We need the bottom plate of a guide robot's welded chassis, one a year. Measure from the point midway between the drive wheels, x across and y to the rear.

Three 20 mm square tubes, 580 long, lie across it at y -78, 78 and 176 and are welded to it. Side rails, 20 wide, run at x ±300. The wheel drives move up and down through its plane within y ±63 and x ±275.

A battery of 181 x 77 mm and 5.3 kg stands on it, centred at y 127, between the tubes. Two M5 strap rods pass at x ±108, y 127. Four M8 column bolts pass at x ±30, y ±78, pulling up to 950 N each, and two M6 spring bolts at x ±200, y -78, pulling up to 450 N each. These six run in steel sleeves that are welded into the tubes and stand on the plate, 12 mm across for M8 and 10 for M6. It is used indoors.

The tubes give the stiffness, so the plate only has to tie them together and hold the battery. I laser-cut it flat from 1.9 mm S235, 620 x 274 mm, with its outer edges flush with the outer tubes and rails.

A bay of 570 x 132 mm lets the wheel drives through. It stops 2 mm short of the tubes at y ±78, which leaves a ledge for the weld. Behind it, two windows of 150 x 66 and two of 66 x 44 take out weight. Under the battery they leave a 16.5 mm rim along each long side and an 18 mm rib in the middle. The land between the windows is 55 mm wide where the strap rods pull.

Bolt holes are plain clearance: 9 mm for the column, 6.6 for the springs and 5.5 for the strap. The M8 and M6 bolts clamp through the tubes, so their pull doesn't bend the sheet.

CAD program (OpenSCAD, mm):

```openscad
// Floor tray.

$fn = 96;

PLATE_T = 1.9;
CLEAR_5 = 5.5;
CLEAR_6 = 6.6;
CLEAR_8 = 9;
SIDES = [1, -1];  // left, right
POST_X = 300;
TRAY_T = PLATE_T;
TUBE = 20;
CROSS_Y = [78, 176];
CROSS_L = 2 * POST_X - TUBE;
SPRING_X = 200;
BATTERY_Y = (CROSS_Y[0] + CROSS_Y[1]) / 2;
STRAP_SCREW_X = 108;
FOOT_BOLT_X = 30;
eps = 0.1;

function grid(dx, dy) = [for (sx = SIDES, sy = SIDES) [sx * dx / 2, sy * dy / 2]];

SPRING_XY = [for (s = SIDES) [s * SPRING_X, -CROSS_Y[0]]];
FOOT_BOLT_XY = grid(2 * FOOT_BOLT_X, 2 * CROSS_Y[0]);
STRAP_SCREW_XY = [for (s = SIDES) [s * STRAP_SCREW_X, BATTERY_Y]];

module holes(places, d) {
    for (p = places)
        translate([p[0], p[1], -eps])
            cylinder(d = d, h = TRAY_T + 2 * eps);
}

module rounded_rectangle(x, y, r) {
    offset(r = r)
        square([x - 2 * r, y - 2 * r], center = true);
}

module tray() {
    difference() {
        linear_extrude(TRAY_T)
            difference() {
                translate([0, (CROSS_Y[1] - CROSS_Y[0]) / 2])
                    rounded_rectangle(2 * POST_X + TUBE, CROSS_Y[0] + CROSS_Y[1] + TUBE, 3);
                rounded_rectangle(CROSS_L - 10, 2 * CROSS_Y[0] - TUBE - 4, 6);  // bay of the wheel drives
                for (s = SIDES) {
                    translate([s * 205, BATTERY_Y])
                        rounded_rectangle(150, 66, 8);
                    translate([s * 42, BATTERY_Y])
                        rounded_rectangle(66, 44, 8);
                }
            }
        holes(SPRING_XY, CLEAR_6);
        holes(FOOT_BOLT_XY, CLEAR_8);
        holes(STRAP_SCREW_XY, CLEAR_5);
    }
}

tray();
```
